Wooden parts swing or spin on thin steel pins in this toy, and each is kept on by a small push-on collar. A washer is wanted between part and collar, the same one in all four places.

From the pin's axis:
- pin 2 mm across;
- collar outside the washer, 5.4 mm across;
- in two places it faces a swinging arm 12 mm wide and 2.5 mm thick, with a 2.25 mm hole and 0.4 mm of total side play between washer and frame. The two arms sit on one pin, which slides freely through the frame, so one arm can take up the play of both. The washer should stop the arm from leaning;
- in the other two it faces a gear whose screw heads, 5.2 mm across and 1.4 mm high, sit at 9 mm radius and must pass it.

80,000 a year; dry, slow running, no grease.

The gear's screw heads reach in to 9 − 2.6 = 6.4 mm from the axis, so the washer's radius must stay below that. I take 12 mm diameter. It clears the heads by 0.4 mm and covers the full width of the arm.

That width steadies the arm only if the washer grips the pin. In its hole alone, 0.25 mm of play over 2.5 mm of thickness would let the arm lean nearly 6°. A washer just as loose on the pin would tip with the arm over the collar's edge, and the base would be at most 6 + 2.7 = 8.7 mm. With the play of both arms, 0.8 mm, one arm could lean over 5°.

So the washer's hole is 1.9 mm: it grips the pin and stands square, and the base is the full 12 mm. The same 0.8 mm would still allow nearly 4°, so the two washers at the arms are pushed on closer, to leave 0.2 mm of play at each arm instead of 0.4 mm. A folded slip of office paper, about 0.2 mm thick and notched to pass the pin, sets the gap under each washer and is then pulled out. Then 0.4 mm in all over 12 mm allows about 2°.

It is laser cut from 2.5 mm plywood, the arm's own thickness, so it can come from the same sheet. At 1.9 mm the washer stays with the pin and collar, and the part rubs on it, wood on wood.

The model, in OpenSCAD:

```openscad
// Washer.

$fn = 96;

ply = 2.5;
grip_hole = 1.9;  // grips the 2 mm pin, so that the washer stands square
washer_d = 12;

eps = 0.01;

module washer() {
    difference() {
        cylinder(d = washer_d, h = ply);
        translate([0, 0, -eps])
            cylinder(d = grip_hole, h = ply + 2 * eps);
    }
}

washer();
```
